The tender of a toy train is an open box on a single axle, and this part is one of its two long sides; 4,000 are needed a year. Take x forward from the box's middle and z up from the underside of its floor. The floor is 3 mm thick and 74 mm long, with three tabs toward each side, 12 mm long, 25 mm apart and centred on the middle, that reach 3 mm out. A 2 mm axle turns in the side at x -15.5, z -3.25, and a loose 7 mm spacer ring on it rubs against the outer face. When a hand presses 50 N on the floor's edge above the axle, the nearer side passes about 48 N to it. The side should also keep small figures from falling out.

A flat piece of 3 mm plywood, laser-cut, does all of this. It is as long as the floor, 74 mm, and stands 16.75 mm above the floor's top face to hold the figures in. The upper corners have a 6 mm radius.

Three slots take the floor's tabs with 0.08 mm of grip. The axle's hole is 2.25 mm, so the rod runs freely in the wood, and it lies between two slots.

The side's lower edge is at z -4.25, and the hole would just break through it. A round lobe of 4.5 mm radius leaves 3.4 mm of wood all round and gives the 7 mm spacer a 9 mm face to rub on. The 48 N from a pressing hand bears on 2 × 3 mm of wood, which is 8 MPa.

The model, in FreeCAD:

```python
"""Tender side, drawn flat: x runs forward, and y is the height, counted from 14.25 mm below the floor's underside."""

import FreeCAD as App
import Part
from FreeCAD import Vector

T = 3  # sheet; the slots are cut to each batch's measured thickness
GRIP = 0.08  # a slot is this much under its tab
TAB = 12
RUNNING_HOLE = 2.25
WAGON_L = 74
WAGON_SIDE_Z = (10, 34)
WAGON_CORNER_R = 6
WAGON_FLOOR_Z = 14.25
WAGON_TAB_PITCH = 25
WAGON_LOBE_R = 4.5
TENDER_AXLE = (-15.5, 11)  # x and height in the tender's side


def span(x0, x1, y0, y1):
    """A rectangle between its edges, as thick as the sheet."""
    return Part.makeBox(x1 - x0, y1 - y0, T, Vector(x0, y0, 0))


axles = [TENDER_AXLE]

side = span(-WAGON_L / 2, WAGON_L / 2, *WAGON_SIDE_Z)
top_corners = [
    e for e in side.Edges
    if abs(e.CenterOfMass.y - WAGON_SIDE_Z[1]) < 0.01 and abs(e.CenterOfMass.z - T / 2) < 0.01
]
side = side.makeFillet(WAGON_CORNER_R, top_corners)

for x, y in axles:
    side = side.fuse(Part.makeCylinder(WAGON_LOBE_R, T, Vector(x, y, 0))).removeSplitter()
    side = side.cut(Part.makeCylinder(RUNNING_HOLE / 2, T, Vector(x, y, 0)))

slot_l = TAB - GRIP
slot_w = T - GRIP
slot_y = WAGON_FLOOR_Z + T / 2
for x in (-WAGON_TAB_PITCH, 0, WAGON_TAB_PITCH):
    side = side.cut(span(x - slot_l / 2, x + slot_l / 2, slot_y - slot_w / 2, slot_y + slot_w / 2))

result = side
Part.show(result)
```
